- A bearing for the crank that raises and lowers a drone's leg.
- It sits in a phenolic side plate 2 mm thick, in an 11 mm hole, and is glued there.
- The crank's anodised aluminium journal is 8.95 mm across and sticks out beyond the plate's outer face.
- On the inner side, the crank's web stands 1.7 mm from the plate. It must not rub on the laminate.
- Motion: 150° back and forth, a few times a flight, at 50° a second.
- Load: up to 320 N across the axis in a hard landing, with the crank at rest.
- No upkeep, and some dust. 2,400 a year.

Laminate alone would give the journal only 2 mm of soft edge to turn in. A flanged bush in phosphor bronze gives it a hard-wearing surface and a longer one.

The bore is 9 mm, which leaves 0.05 mm of play. Sleeve and flange together are 3.5 mm long, or 3.2 without the lead-in, so a landing presses with 320 / (9 × 3.2) = 11 MPa. The movement is slow and brief, and a ball bearing would bring nothing here.

Outside, the sleeve is 10.88 mm, with 0.06 mm all round for glue, and ends flush with the plate's outer face. The flange is 1.5 mm thick and 12.9 across. It lies on the inner side, where it fills most of the 1.7 mm gap: the web can drift 0.2 mm, then runs on bronze.

Seat and bore are turned in one chucking, so they share an axis; then the flange is faced.

CAD program (build123d, mm):

```python
"""Crank bush."""

from build123d import *

LEAD_IN = 0.3
GLUE_PLAY = 0.06
PLATE_T = 2
CRANK_HUB_D = 9
CRANK_BUSH_D = 11
CRANK_FLANGE_T = 1.5


def outline(points, radius=0, plane=Plane.XY):
    """A closed outline through points, with rounded corners."""
    with BuildSketch(plane) as sketch:
        with BuildLine():
            Polyline(*points, close=True)
        make_face()
        if radius:
            fillet(sketch.vertices(), radius)
    return sketch.sketch


def half_section(points):
    """The (radius, z) section of a round piece."""
    return outline(points, plane=Plane.XZ)


bore, r = CRANK_HUB_D / 2, CRANK_BUSH_D / 2 - GLUE_PLAY
with BuildPart() as part:
    revolve(half_section([(bore + LEAD_IN, -CRANK_FLANGE_T), (r + 1, -CRANK_FLANGE_T), (r + 1, 0), (r, 0), (r, PLATE_T - 0.2), (r - 0.2, PLATE_T), (bore, PLATE_T), (bore, LEAD_IN - CRANK_FLANGE_T)]), Axis.Z)

result = part.part
```
